- Arc gas from a circuit breaker's chutes flows to the rear of its cradle. This part keeps it off the bare busbar terminals and turns it up through the roof.
- Datum: x from the cradle's middle, y from its front edge, z from its underside.
- Roof above: underside at z = 458.5, rear edge at y = 366, gas slots from y = 269 to 339. Two 4 mm holes at x = ±150, y = 360.5 take 3.5 x 13 tapping screws.
- Rear wall below: top at z = 373, from y = 303 to 362. The live terminals stick out behind it.
- Poles in front: rear faces at y = 277, tops at z = 382. They move forward when the breaker is racked out.
- Sides: plates at x = ±210. Screw tips reach in to x = ±203.5 at y = 358, z = 452.5.
- Environment: short bursts of hot, ionised gas when up to 65 kA is broken at 690 V.
- Quantity: 4,000 a year.

Gas could reach the terminals over the rear wall or through the gap behind the poles, so one L-shaped part covers both. Its upright wall stands behind the roof's slots. Its ledge runs forward to y = 282, 5 mm short of the poles, and lies below their tops, so gas blown back lands on it.

A thermoplastic could melt in the arc gas. Glass-filled polyester (BMC) does not, and one pressing forms wall, ledge, ribs and screw bosses.

Everything draws out along y except the two screw holes, which a slide cores from above. The 69 mm ledge therefore thins by draft from 4 to 2.8 mm. The wall is 3 mm thick, with 47 upright ribs, 2.5 mm deep, that stiffen it and run the way the gas goes.

The part is 414 mm wide. A 3 mm slit stays at each side plate, of which the roof's side flanges take 1.5 mm at the top. A 406 mm part would end short of the screw tips, but leave 7 mm at each plate, and arc gas can blow through such gaps, over the rear wall, to the live terminals. So the part passes in front of the tips instead: its wall ends at y = 354, and the 4.2 mm screws come forward to y = 355.9, which leaves 1.9 mm. It hangs from the roof by two screws, whose bosses are behind the wall, out of the gas.

The part in CadQuery (millimetres):

```python
"""Gas baffle. Keeps the arc gas off the busbars and turns it up to the roof's slots."""

import cadquery as cq

DRAFT = 0.5
BLEND = 0.8
SIDES = (-1, 1)
WIDTH = 426
SIDE_T = 3
INSIDE = WIDTH / 2 - SIDE_T
ROOF_T = 1.5
ROOF_Z = 460
REAR_ROOF_Y = (246, 366)
# The wall, 3 mm thick from BAFFLE_Y, passes in front of the side plates' screw tips.
BAFFLE_Y, BAFFLE_Z, BAFFLE_LEDGE, BAFFLE_RIBS, BAFFLE_PITCH = 351, 378.5, 282, 47, 8.2
BAFFLE_SCREWS = [(s * 150, 360.5) for s in SIDES]

top, half = ROOF_Z - ROOF_T, INSIDE - 3  # room for the roof's side flanges and their bends
ribs = [(k - (BAFFLE_RIBS - 1) / 2) * BAFFLE_PITCH for k in range(BAFFLE_RIBS)]

plate = cq.Workplane("XY", origin=(0, BAFFLE_Y, BAFFLE_Z - 4)).box(
    2 * half, 3, top - BAFFLE_Z + 4, centered=(True, False, False)
)
ledge = (
    cq.Workplane("XZ", origin=(0, BAFFLE_Y, BAFFLE_Z - 2))
    .rect(2 * half, 4)
    .extrude(BAFFLE_Y - BAFFLE_LEDGE, taper=DRAFT)
)
rib_bars = (
    cq.Workplane("XZ", origin=(0, BAFFLE_Y, (BAFFLE_Z - 1 + top) / 2))
    .pushPoints([(x, 0) for x in ribs])
    .rect(3, top - BAFFLE_Z + 1)
    .extrude(2.5, taper=1)
)
screw_pads = (
    cq.Workplane("ZX", origin=(0, BAFFLE_Y + 3, top - 7))
    .pushPoints([(0, x) for x, _ in BAFFLE_SCREWS])
    .rect(14, 9)
    .extrude(REAR_ROOF_Y[1] - 1 - (BAFFLE_Y + 3), taper=DRAFT)
)
part = plate.union(ledge).union(rib_bars).union(screw_pads)

# The edges along which two faces meet in a hollow: on the plate's two faces, and round the ribs' feet.
on_plate = cq.selectors.BoxSelector(
    (-half + 3, BAFFLE_Y - 0.1, BAFFLE_Z - 0.5), (half - 3, BAFFLE_Y + 3.1, top - 0.5)
)
on_ledge = cq.selectors.BoxSelector(
    (-half + 3, BAFFLE_Y - 3, BAFFLE_Z - 0.5), (half - 3, BAFFLE_Y - 0.1, BAFFLE_Z + 0.5)
)
part = part.edges(on_plate + on_ledge).fillet(BLEND)

screw_holes = (
    cq.Workplane("XY", origin=(0, 0, top))
    .pushPoints(BAFFLE_SCREWS)
    .circle(2.8 / 2)
    .extrude(-14)
)
result = part.cut(screw_holes)
```
